The handle is the grip and frame of a thumb-operated pipette and hangs on the index finger; 20,000 are needed a year. Heights are from its underside, other distances from the plunger's axis. A metering unit drops in from above to a floor at 3.5 mm: its front radius is 9.1 there and 10.0 at 93, a lug at 62 to 65 reaches 21 behind, its number wheels at 45 to 62 are read from the front, and an ST2.2 screw holds it from below, 11.7 behind. A Ø3 pushrod runs 17 behind, and its button needs free access above 85.5. A sliding Ø11.8 sleeve must stop at 6.7 under 14 N, inside a Ø14.4 spring that stands on the floor, while a Ø8.6 piston head passes through. An M18 × 1 nut clamps a shaft with a Ø12.3 spigot against a face at -8. Where the hand closes round it, it may be 30 mm wide and 40 deep.

The unit is round in front with a narrow lug behind, so the section is a teardrop, about 23.5 mm wide and 36 deep, with walls of about 2 mm. I mould it in PC-ABS, which is tough and light. The mould parts on the symmetry plane. A long core forms the bore, whose front radius grows from 9.25 to 10.15 and so gives the core 0.58° of draft. A short core forms the neck's bore and the floor's holes, and a slide the window.

A boss on the floor, Ø11.8 with a Ø9.2 bore, stops the sleeve. Its 43 mm² carry 14 N with 0.3 MPa, and the spring fits round it. The window has bevelled sides and a pointer at its lower end. A crowned hook, 2.6 mm thick and up to 27.5 wide, rests on the finger. Behind it the top is cut down to 85.5 for the ejector button. The neck's thread is cut after moulding, so no parting line crosses it.

The part in FreeCAD (millimetres):

```python
"""Handle."""

from math import asin, cos, radians, sin, tan
import FreeCAD as App
import Part
from FreeCAD import Vector

DRAFT = 0.6
SLOPE = tan(radians(DRAFT))
TURNS = 20
LEAD = 25.4 / 50
STROKE = TURNS * LEAD
BLOWOUT = 3
HANDLE_L, FLOOR_T = 93, 3.5
SKIN_LOW, SKIN_TOP = (11.4, 15.5, 6), (11.8, 17, 7.3)
ROOM_LOW, ROOM_TOP = (9.25, 15.4, 4.2), (10.15, 17, 5.5)
NOTCH_Y, NOTCH_Z = 10, 85.5
FLARE_SIDE, FLARE_FRONT = 1, 3.5
HOOK_T, HOOK_FLAT, HOOK_R, HOOK_ANGLE, HOOK_W = 2.6, 22, 15.5, 86, 17
HOOK_ROWS = [(-12, 19.5), (-6, 23.5), (0, 26.5), (5, 27.5), (10, 27), (14, 25), (18, 21.5), (22, 18.5), (26, 17.5), (30, HOOK_W), (33.5, HOOK_W)]  # (along, width)
WINDOW_Z, WINDOW_IN, WINDOW_OUT = 53.7, (5.6, 16.6), (7.2, 20.6)
POINTER_W, POINTER_L = 1.2, 1.2
LABEL_Z, LABEL_H, LABEL_Y, LABEL_DEPTH = 6.5, 6.5, -7.3, 0.6
OVAL_Z, OVAL_L, OVAL_W, OVAL_DEPTH = 47.5, 43, 14, 0.35
NECK_D, NECK_PITCH, NECK_L, NECK_BORE = 18, 1, 8, 12.4  # M18 x 1, cut after moulding
BOSS_D, BOSS_BORE = 11.8, 9.2  # lower stop of the blowout
FIXING_Y = 11.7
FIXING_D = 2.2
FIXING_SINK = 2
WHEEL_Z = 45.2
END_PLAY = 0.06
CHAMBER_LOW = WHEEL_Z - END_PLAY
NUT_L = 7.5
NUT_TOP = CHAMBER_LOW - 0.3
NUT_Z = NUT_TOP - NUT_L
SCREW_Z = NUT_Z - 0.8
PLUG_SET = 1
HEX_Z = SCREW_Z - PLUG_SET - 0.2
PULL_T = 3
RIM_Z = HEX_Z - PULL_T - STROKE
STOP_L = 12.5
STOP_Z = RIM_Z - STOP_L
PUSH_Y = 17
PUSH_GUIDE = 3.2


def outline(corners, y=0):
    """A closed wire through (x, z) corners, at depth y."""
    points = [Vector(x, y, z) for x, z in corners]
    return Part.makePolygon(points + points[:1])


def turned(*profile):
    """A solid of revolution about z from (radius, z) corners."""
    return Part.Face(outline(profile)).revolve(Vector(0, 0, 0), Vector(0, 0, 1), 360)


def teardrop(z, front_r, rear_y, rear_r, front_y=0):
    """Two circles on the y axis and their tangents, at height z."""
    lean = asin((front_r - rear_r) / (rear_y - front_y))
    fx, fy, rx, ry = front_r * cos(lean), front_y + front_r * sin(lean), rear_r * cos(lean), rear_y + rear_r * sin(lean)
    front_left, front_right = Vector(-fx, fy, z), Vector(fx, fy, z)
    rear_left, rear_right = Vector(-rx, ry, z), Vector(rx, ry, z)
    return Part.Wire([
        Part.Arc(front_left, Vector(0, front_y - front_r, z), front_right).toShape(),
        Part.LineSegment(front_right, rear_right).toShape(),
        Part.Arc(rear_right, Vector(0, rear_y + rear_r, z), rear_left).toShape(),
        Part.LineSegment(rear_left, front_left).toShape(),
    ])


def blend(low, top, share, less):
    front_r, rear_y, rear_r = (a + (b - a) * share for a, b in zip(low, top))
    return front_r - less, rear_y, rear_r - less


def skin(z, less=0):
    return blend(SKIN_LOW, SKIN_TOP, z / HANDLE_L, less)


def room(z, less=0):
    return blend(ROOM_LOW, ROOM_TOP, (z - FLOOR_T) / (HANDLE_L - FLOOR_T), less)


def tapered(section, low, top, less=0):
    return Part.makeLoft([teardrop(z, *section(z, less)) for z in (low, top)], True, True)


def hook_section(along, width, thickness=HOOK_T):
    """A crowned slot across the hook's middle line, which runs flat and then curls down."""
    turn = max(along - HOOK_FLAT, 0) / HOOK_R
    origin = Vector(0, -min(along, HOOK_FLAT) - HOOK_R * sin(turn), HANDLE_L - HOOK_T / 2 - HOOK_R * (1 - cos(turn)))
    crown = width / 90
    edge = thickness / 2 - crown
    x = width / 2 - edge

    def at(across, up):
        return origin + Vector(across, -up * sin(turn), up * cos(turn))

    return Part.Wire([
        Part.Arc(at(x, edge), at(0, thickness / 2), at(-x, edge)).toShape(),
        Part.Arc(at(-x, edge), at(-width / 2, 0), at(-x, -edge)).toShape(),
        Part.Arc(at(-x, -edge), at(0, -thickness / 2), at(x, -edge)).toShape(),
        Part.Arc(at(x, -edge), at(width / 2, 0), at(x, edge)).toShape(),
    ])


def handle_body():
    """The handle's outside."""
    tip_r = HOOK_W / 2
    tip = HOOK_FLAT + HOOK_R * radians(HOOK_ANGLE) - tip_r
    rows = HOOK_ROWS + [(tip + tip_r * sin(radians(a)), HOOK_W * cos(radians(a)), HOOK_T * t) for a, t in ((0, 1), (20, 1), (38, 1), (54, 0.95), (68, 0.8), (80, 0.5))]
    flare_h = HANDLE_L - HOOK_T / 2 - NOTCH_Z
    body = tapered(skin, 0, NOTCH_Z)
    body = body.makeChamfer(0.4, [e for e in body.Edges if all(abs(v.Z) < 0.001 for v in e.Vertexes)])

    # draft on the underside
    underside = Part.Face(outline([(0, 0), (15, 15 * SLOPE), (15, -1), (-15, -1), (-15, 15 * SLOPE)], -30))
    body = body.cut(underside.extrude(Vector(0, 60, 0)))

    flare = []
    for share in (0, 0.2, 0.4, 0.6, 0.8, 1):
        z, out = NOTCH_Z + flare_h * share, share**3
        front_r, rear_y, rear_r = skin(z)
        flare.append(teardrop(z, front_r + FLARE_SIDE * out, rear_y, rear_r, -FLARE_FRONT * out))
    body = body.fuse(Part.makeLoft(flare, True, False, False, 8)).removeSplitter()
    body = body.fuse(Part.makeLoft([hook_section(*row) for row in rows], True, False, False, 8)).removeSplitter()

    # notch for the ejector button
    notch = Part.makeBox(40, 20, 20, Vector(-20, NOTCH_Y, NOTCH_Z))
    body = body.cut(notch).removeSplitter()
    rim = [
        e for e in body.Edges
        if NOTCH_Y + 1 < e.CenterOfMass.y < NOTCH_Y + 20 and abs(e.CenterOfMass.z - NOTCH_Z) < 0.1
    ]
    body = body.makeFillet(0.7, rim)

    # label recess
    label = Part.makeBox(30, 10, LABEL_H, Vector(-15, LABEL_Y - 10, LABEL_Z - LABEL_H / 2))
    body = body.cut(label.cut(tapered(skin, 0, NOTCH_Z, LABEL_DEPTH)))

    # oval panels
    oval = Part.Ellipse(
        Vector(-20, 0, OVAL_Z + OVAL_L / 2),
        Vector(-20, OVAL_W / 2, OVAL_Z),
        Vector(-20, 0, OVAL_Z),
    )
    ovals = Part.Face(Part.Wire([oval.toShape()])).extrude(Vector(40, 0, 0))
    body = body.cut(ovals.cut(tapered(skin, 0, NOTCH_Z, OVAL_DEPTH)))

    r, root = NECK_D / 2, NECK_D / 2 - 0.7 * NECK_PITCH
    neck = turned((0, 1), (root, 1), (root, -1.5), (r, -2.2), (r, 0.7 - NECK_L), (root, -NECK_L), (0, -NECK_L))
    return body.fuse(neck).removeSplitter()


def handle_room():
    """The long core: the handle's inside, round the boss that ends the blowout."""
    boss = turned((0, 0), (BOSS_D / 2 + 0.1, 0), (BOSS_D / 2, STOP_Z - BLOWOUT), (0, STOP_Z - BLOWOUT))
    return tapered(room, FLOOR_T, HANDLE_L + 30).cut(boss)


def handle_holes():
    """The short core: neck bore, pushrod guide and screw hole."""
    core = turned((0, -30), (NECK_BORE / 2 + 0.25, -30), (NECK_BORE / 2, -4), (BOSS_BORE / 2 + 0.15, -1), (BOSS_BORE / 2, STOP_Z - BLOWOUT), (0, STOP_Z - BLOWOUT))
    for y, d, z in ((PUSH_Y, PUSH_GUIDE + 0.1, FLOOR_T), (FIXING_Y, FIXING_D + 0.2, FLOOR_T), (FIXING_Y, 4.6, FIXING_SINK)):
        core = core.fuse(Part.makeCylinder(d / 2, 30 + z, Vector(0, y, -30)))
    return core.removeSplitter()


def handle_window():
    """The window's slide: bevelled walls, and the pointer at the lower end."""
    inner, outer = room(WINDOW_Z)[0], skin(WINDOW_Z)[0]
    sill = WINDOW_Z - WINDOW_IN[1] / 2
    sections = []
    for y in (inner - 1.5, outer + 1.5):
        w, h = (a + (b - a) * (y - inner) / (outer - inner) for a, b in zip(WINDOW_IN, WINDOW_OUT))
        low, top = WINDOW_Z - h / 2, WINDOW_Z + h / 2
        sections.append(outline([(-w / 2, low), (w / 2, low), (w / 2, top), (-w / 2, top)], -y))
    slide = Part.makeLoft(sections, True, True)
    pointer = Part.Face(outline(
        [(-POINTER_W / 2, sill - 1.5), (POINTER_W / 2, sill - 1.5), (POINTER_W / 2, sill), (0.15, sill + POINTER_L), (-0.15, sill + POINTER_L), (-POINTER_W / 2, sill)],
        -(inner - 2),
    )).extrude(Vector(0, -3, 0))
    return slide.cut(pointer)


handle = handle_body()
for tool in (handle_room(), handle_holes(), handle_window()):
    handle = handle.cut(tool)

result = handle.removeSplitter()
Part.show(result)
```
